Air pressure could throw out an adjusting screw if someone unscrewed it too far; this part prevents that. From the cylinder cap's side face, a 12 mm bore goes down 4 mm to a shoulder, where an 8 mm bore begins. The screw's head, 7.9 mm across with a 1 mm screwdriver slot, rises in that smaller bore. A circlip in the 12 mm bore has its inner face 2.5 mm deep and would touch the head only with its two lugs, both on one side. The air's push is 60 N at most, and the slot must stay within reach of a screwdriver. We need 800 a year, two for each cylinder.

The circlip would catch the 7.9 mm head on one side only, so a flat ring between them has to carry the load outward. The space from circlip to shoulder is 1.5 mm, and the ring fills it. Its outside is 11.94 mm, a sliding fit in the 12 mm bore.

The hole is the real choice. At 6.5 mm it overlaps the head by 0.7 mm all round and still lets a screwdriver through to the slot. Less the slot, the overlap presses on 14 mm², so 60 N gives 4 MPa. A screwdriver can press harder: the screw's M5 x 0.5 thread still holds when the head meets the ring, and 1 N m then jacks it outward with about 1000 N. That gives 70 MPa on the overlap. The thinner circlip twists more easily than the ring, so the ring bears on it near the rim, 2 mm outside the head's edge, and bends to about 400 MPa at the hole. There its steel just begins to yield, but the ring gives way only at about 1900 N.

I turn, drill and part it from free-cutting steel bar and blacken it. One outer edge is chamfered 0.3 mm to lead it into the bore.

CAD program (OpenSCAD, mm):

```openscad
// Collar that lies under a circlip, and keeps the adjusting screw from being screwed out. The face that lies on the bore's shoulder is z = 0.

$fn = 96;

SLIP = 0.06;  // taken off a shaft that slides in its bore
SMALL_EDGE = 0.3;
COLLAR_D = 12;
COLLAR_BORE = 6.5;
COLLAR_HEIGHT = 1.5;

module collar() {
    r = (COLLAR_D - SLIP) / 2;
    rotate_extrude()
        polygon([
            [COLLAR_BORE / 2, 0],
            [r - SMALL_EDGE, 0],
            [r, SMALL_EDGE],
            [r, COLLAR_HEIGHT],
            [COLLAR_BORE / 2, COLLAR_HEIGHT]
        ]);
}

collar();
```
